- Seals the screwed joint between a fire monitor's outlet and its nozzle at up to 16 bar of water.
- It sits in a recess of the nozzle's coupling, 102.6 mm across and 5 mm deep.
- One side bears on the barrel's flat face, which has an 85 mm bore with a broken edge of 86 mm.
- The other side is pressed by the outlet's end face, 86 to 97 mm across. With the joint tight, the two faces stand 3.2 mm apart.
- The coupling's thread in front of the recess has a core diameter of 97.4 mm.
- Crews open the joint by hand, often in the dark, and must not lose the seal.
- 300 a year plus spares.

Hand force has to close this joint, so the seal is a flat rubber ring with a moderate squeeze. At 4 mm thick, the 3.2 mm gap squeezes it by a fifth.

The outside is 102 mm. That leaves 0.3 mm a side in the recess, whose wall then backs the rubber against 16 bar. It is also wider than the 97.4 mm thread core, so the ring is bent in past the thread and stays there when the nozzle is off.

The bore is 86 mm, level with the broken edges, which keeps the unsqueezed rubber 0.5 mm back from the 85 mm stream.

EPDM suits water and weather. The shape is a plain ring, laser cut from sheet, and spares need no mould.

CAD program (FreeCAD, mm):

```python
"""Coupling gasket."""

import FreeCAD as App
import Part
from FreeCAD import Vector

OUTLET_BORE_R = 42.5
GASKET_T = 4


def ring(r0, r1, z0, z1):
    outer = Part.makeCylinder(r1, z1 - z0, Vector(0, 0, z0))
    inner = Part.makeCylinder(r0, z1 - z0, Vector(0, 0, z0))
    return outer.cut(inner)


GASKET_R = 51

gasket = ring(OUTLET_BORE_R + 0.5, GASKET_R, 0, GASKET_T)

result = gasket
Part.show(result)
```
